This part covers the electronics of a toy quadcopter and forms the insect's back. Datum: x right, y forward, z up from the floor.

It stands on a foam wing at z = 27 mm. Two posts at (0, 21) and (0, −48.5) end at z = 31, and a 1.4 × 5 mm thread-forming screw comes up through the 0.75 mm top of each. At the front, a neck 17.8 mm wide and 8.1 mm high reaches in as far as y = 24.3. A push button 8 mm square, centred at y = −26, must be guided from z = 33 upward; it has a wider flange below. Status lights shine up between y = −15 and 13, through a separate window held by two 1.6 mm studs at y = −18.5 and 16.5. A pair of thin light wires leaves on each side near the front, at about (±11.6, 21.6) and z = 30.75, along the top of a foam rim 5.8 mm wide and 4 mm high that follows the wing's edge and ends at this part. The upright wings beside it start at x = ±16.5. Children will squeeze it. Make 100,000 a year.

Polypropylene, injection moulded with a 0.75 mm wall, keeps this large cover light and lets it give when squeezed. The back is a smooth arch, widest at 14.7 mm either side of the middle and 13 mm above the seat. It leans inward on both sides and at the tail, so the mould parts on the lower edge there. At the open front the parting line climbs round the arch, 9.3 mm high; the end face stands upright, but is only as wide as the wall.

Everything inside hangs from the roof in the direction of opening. Two bosses come down to z = 31 to meet the posts, with tapered pilot holes 4.8 mm deep for the screws. A square collar guides the button with 0.15 mm a side, and its lower end at z = 33 stops the flange.

A slot 28 × 5 mm passes the light. Beside its ends are 1.7 mm holes for the studs, with flat pads at z = 37.8 for their heads to bear on. Two notches in the lower edge let the light wires out.

The part in CadQuery (millimetres):

```python
"""Back shell."""

import math
import cadquery as cq

SEAT = 27  # the wing's widest line; shell, head and rims stand on it
SHELL_WALL = 0.75  # back shell and its window
GAP = 0.2  # between mouldings that lie side by side
DRAFT = 1
SLOPE = math.tan(math.radians(DRAFT))
WING_EDGE = [(3, 14), (36, 63.5)]  # its straight run from the neck
RIM_W = 5.8
RIM_H = 4
BODY = [
    (-67, 6.2, 5, 5.8), (-57, 8.3, 6.3, 7.9), (-47, 11.6, 7.4, 10.5), (-37, 12.7, 7.4, 11.6), (-27, 12.1, 7.4, 12),
    (-17, 11.7, 7.4, 12.3), (-7, 13.7, 7.4, 12.8), (5, 14.7, 7.4, 13), (15, 14, 7.4, 12.3), (21, 12.5, 7.4, 11), (26.5, 10.2, 7.2, 9.3),
]
TAIL_DOME = 7
FULLNESS = 2.3  # of the sections: 2 is an ellipse
LIGHT_SLOT = (-15, 13, 5)  # under the window: from, to, width
STAKE_Y = (-18.5, 16.5)  # the window's two studs
STAKE_HOLE = 1.7
STAKE_HEAD = 3  # across, melted down inside the shell
STAKE_Z = 37.8  # pads that the heads bear on
BUTTON_Y = -26
BUTTON_W = 8
BUTTON_R = 2
BUTTON_TOP = 40
BUTTON_GAP = 0.15  # a side, in the collar
COLLAR_Z = 33  # the collar guides the button from here up, and its flange stops under it
BOSS_D = 3.4
TOWER_Y = (21, -48.5)  # the shell's two screws
TOWER_TOP = 31
PILOT_D = (1.15, 1.05)  # at the mouth and the end
PILOT_L = 4.8


def drafted_block(width, length, radius, low, high, y=0):
    """A block with round corners, of that size at `low`, that narrows by its draft toward `high` (above or below)."""
    less = SLOPE * abs(high - low)
    wide = cq.Sketch().rect(width, length).vertices().fillet(radius)
    narrow = cq.Sketch().rect(width - 2 * less, length - 2 * less).vertices().fillet(radius - less)
    return (
        cq.Workplane("XY", origin=(0, y, low))
        .placeSketch(wide, narrow.moved(cq.Location(cq.Vector(0, 0, high - low))))
        .loft(ruled=True)
    )


def section(y, half, high, slope, sink):
    """Half a section of the body at y: an arch that is `high` over the seat and leans in by slope."""
    mid, rise = SEAT - sink, high + sink
    lean = min(slope * rise, 0.6 * half)
    turns = [k * math.pi / 400 for k in range(401)]
    ups = [abs(math.sin(t)) ** (2 / FULLNESS) if 0 < k < 400 else 0 for k, t in enumerate(turns)]
    fine = [
        cq.Vector((half - lean * u) * math.copysign(abs(math.cos(t)) ** (2 / FULLNESS), math.cos(t)), y, mid + rise * u)
        for t, u in zip(turns, ups)
    ]
    run = [0]
    for a, b in zip(fine, fine[1:]):
        run.append(run[-1] + (b - a).Length)
    points = [fine[0]]
    for k in range(1, 12):
        s = run[-1] * k / 12
        i = sum(r <= s for r in run) - 1
        points.append(fine[i] + (fine[i + 1] - fine[i]) * ((s - run[i]) / (run[i + 1] - run[i])))
    points.append(fine[-1])
    ways = [cq.Vector(-lean, 0, way * rise).normalized() * (run[-1] / 12) for way in (1, -1)]
    arch = cq.Edge.makeSpline(points, tangents=ways, parameters=list(range(13)), scale=False)
    return cq.Wire.assembleEdges([arch, cq.Edge.makeLine(fine[-1], fine[0])])


def evenly(rows, count):
    """Rows at even steps, on curves that pass through the given ones and never overshoot them."""
    steps = [math.hypot(b[0] - a[0], max(abs(v - u) for u, v in zip(a[1:], b[1:]))) for a, b in zip(rows, rows[1:])]
    rates = [[(v - u) / h for u, v in zip(a, b)] for a, b, h in zip(rows, rows[1:], steps)]
    slopes = [rates[0], *([2 * p * q / (p + q) if p * q > 0 else 0 for p, q in zip(a, b)] for a, b in zip(rates, rates[1:])), rates[-1]]
    out = []
    for i in range(count):
        s, k = i * sum(steps) / (count - 1), 0
        while k < len(steps) - 1 and s > steps[k]:
            s, k = s - steps[k], k + 1
        t, h = s / steps[k], steps[k]
        out.append([
            (1 + 2 * t) * (1 - t) ** 2 * a + t * (1 - t) ** 2 * h * p + t * t * (3 - 2 * t) * b + t * t * (t - 1) * h * q
            for a, b, p, q in zip(rows[k], rows[k + 1], slopes[k], slopes[k + 1])
        ])
    return out


def neighbours(rows):
    """The rows before and after each row."""
    return [(rows[max(k - 1, 0)], rows[min(k + 1, len(rows) - 1)]) for k in range(len(rows))]


def stations(wall):
    """Rows of the body, domed at the tail, `wall` inside the skin. A room runs 1 past the open end."""
    rows = [
        (r[0], *(r[i] - wall * math.hypot(1, (b[i] - a[i]) / (b[0] - a[0])) for i in (1, 2, 3)))
        for r, (a, b) in zip(BODY, neighbours(BODY))
    ]
    tip, last = rows[0], rows[-1]
    rounded = [
        (tip[0] + wall + (TAIL_DOME - wall) * (1 - math.sqrt(1 - f * f)), *(f * v for v in tip[1:]))
        for f in (0.12, 0.2, 0.3, 0.4, 0.5, 0.6, 0.7, 0.8, 0.87)
    ]
    past = [(last[0] + 1, *(v + (v - u) / abs(last[0] - rows[-2][0]) for u, v in zip(rows[-2][1:], last[1:])))] if wall else []
    return evenly(rounded + rows[1:] + past, 36)


def hull(wall=0.0):
    """The smooth solid of the body over the seat. With a wall it is the room inside, which reaches 1 under the seat."""
    rows = stations(wall)
    steep = [min(math.hypot(1, (b[1] - a[1]) / (b[0] - a[0])), 4) for a, b in neighbours(rows)]
    sections = [section(r[0], r[1], r[3], 2 * SLOPE * s, bool(wall)) for r, s in zip(rows, steep)]
    return cq.Workplane(obj=cq.Solid.makeLoft(sections))


TOWERS = [(0, y) for y in TOWER_Y]
STAKES = [(0, y) for y in STAKE_Y]


def tower_cones(mouth, end, height):
    """A cone up from the top of each tower, with those radii."""
    cone = cq.Solid.makeCone(mouth, end, height)
    return (
        cq.Workplane("XY", origin=(0, 0, TOWER_TOP))
        .pushPoints(TOWERS)
        .eachpoint(lambda loc: cone.moved(loc), True, combine=True)
    )


def string_notches():
    """Where the light strings pass through the shell's wall, behind the rims' ends."""
    start, end = (cq.Vector(x, y, 0) for x, y in WING_EDGE)
    way = (end - start).normalized()
    crown = start + cq.Vector(way.y, -way.x, 0) * (RIM_W / 2)
    at = crown + way * (cq.Vector(BODY[-2][1], BODY[-2][0], 0) - crown).dot(way)
    return (
        drafted_block(7, 1.8, 0.3, SEAT, SEAT + RIM_H + GAP)
        .rotate((0, 0, 0), (0, 0, 1), math.degrees(math.atan2(way.y, way.x)))
        .translate(at)
        .mirror("YZ", union=True)
    )


bore = BUTTON_W + 2 * BUTTON_GAP
collar = bore + 2 * SHELL_WALL

# screw bosses, the button's collar and the pads for the window's studs
pads = cq.Workplane("XY", origin=(0, 0, STAKE_Z)).pushPoints(STAKES).circle(STAKE_HEAD / 2 + GAP).extrude(2)
fittings = (
    tower_cones(BOSS_D / 2 - 0.2, BOSS_D / 2, 10)
    .union(drafted_block(collar + GAP, collar + GAP, BUTTON_R + SHELL_WALL + GAP, BUTTON_TOP, COLLAR_Z, BUTTON_Y))
    .union(pads)
    .intersect(hull(SHELL_WALL / 2))
)

window_holes = (
    cq.Workplane("XY", origin=(0, 0, COLLAR_Z))
    .pushPoints([(0, (LIGHT_SLOT[0] + LIGHT_SLOT[1]) / 2)])
    .slot2D(LIGHT_SLOT[1] - LIGHT_SLOT[0], LIGHT_SLOT[2], 90)
    .pushPoints(STAKES)
    .circle(STAKE_HOLE / 2)
    .extrude(9)
)

shell = (
    hull()
    .cut(hull(SHELL_WALL))
    .union(fittings)
    .cut(tower_cones(PILOT_D[0] / 2, PILOT_D[1] / 2, PILOT_L))
    .cut(drafted_block(bore, bore, BUTTON_R + BUTTON_GAP, COLLAR_Z, BUTTON_TOP, BUTTON_Y))
    .cut(window_holes)
    .cut(string_notches())
)

result = shell
```
